A gear motor drives a robot's wheel through one pair of spur gears, and this is the small one on the motor's shaft. The shaft is 6 mm with a flat, 5.5 mm across, that runs from 4.5 to 11.5 mm in front of the motor's face. The mating gear has 35 teeth of module 0.8 and 20 degrees, lies 24 mm away and spans 5.8 to 11.8 mm from the same face. The motor turns at 350 rpm, and a clutch behind the gear limits the pinion's torque to 1.43 N m. The mesh is greased and closed in; 1,000 a year.

The centre distance fixes the tooth count: 2 x 24 / 0.8 = 60, less 35, leaves 25. The pitch radius is 10 mm, so the clutch lets through at most 1.43 / 0.010 = 143 N at the teeth.

I make it 7 mm wide, the full length of the shaft's flat, which covers 5.7 of the gear's 6 mm. The teeth are thinned by 0.1 mm at the pitch circle for backlash.

The bore is a D, 0.04 mm over the shaft, so the flat carries the torque. Retaining compound only has to hold the pinion endways, and no set screw is needed. About 6 mm of steel is left between bore and tooth root.

The blank is turned from 42CrMo4, the bore broached and the teeth hobbed. Then they are hardened, since each meets the gear 1.4 times as often as the gear's own teeth meet the pinion.

CAD program (CadQuery, mm):

```python
"""Pinion. z = 0 is its end toward the motor, 4.5 mm in front of the motor's face."""

import math
import cadquery as cq

FIT = 0.04
PINION_W = 7
MODULE = 0.8
PINION_TEETH = 25
BACKLASH = 0.1
MOTOR_SHAFT_D = 6
MOTOR_FLAT = 5.5


def polar(r, angle):
    return r * math.cos(math.radians(angle)), r * math.sin(math.radians(angle))


def gear_outline(teeth):
    """Involute teeth of 20 degrees; one tooth points along x."""
    pitch, pressure = MODULE * teeth / 2, math.radians(20)
    base, tip, root = pitch * math.cos(pressure), pitch + MODULE, pitch - 1.25 * MODULE
    involute = lambda a: math.tan(a) - a
    half = lambda r: math.degrees((math.pi * MODULE / 2 - BACKLASH) / (2 * pitch) + involute(pressure) - involute(math.acos(min(base / r, 1))))
    start = max(base, pitch - MODULE)
    foot, step = half(start) + math.degrees(0.1 * MODULE / root), 360 / teeth
    wheel = cq.Workplane("XY").moveTo(*polar(root, -foot))
    for k in range(teeth):
        mid = k * step
        wheel = (
            wheel.lineTo(*polar(start, mid - half(start)))
            .threePointArc(polar(pitch, mid - half(pitch)), polar(tip, mid - half(tip)))
            .threePointArc(polar(tip, mid), polar(tip, mid + half(tip)))
            .threePointArc(polar(pitch, mid + half(pitch)), polar(start, mid + half(start)))
            .lineTo(*polar(root, mid + foot))
        )
        if k < teeth - 1:
            wheel = wheel.lineTo(*polar(root, mid + step - foot))
    return wheel.close()


def pinion_bore():
    """A slip fit on the motor's D shaft; retaining compound holds it along the axis."""
    r = (MOTOR_SHAFT_D + FIT) / 2
    flat = MOTOR_FLAT - (MOTOR_SHAFT_D - FIT) / 2
    y = math.sqrt(r**2 - flat**2)
    return cq.Workplane("XY").moveTo(flat, -y).lineTo(flat, y).threePointArc((-r, 0), (flat, -y)).close()


teeth, bore = gear_outline(PINION_TEETH), pinion_bore()
pinion = teeth.extrude(PINION_W).cut(bore.extrude(PINION_W))

result = pinion
```
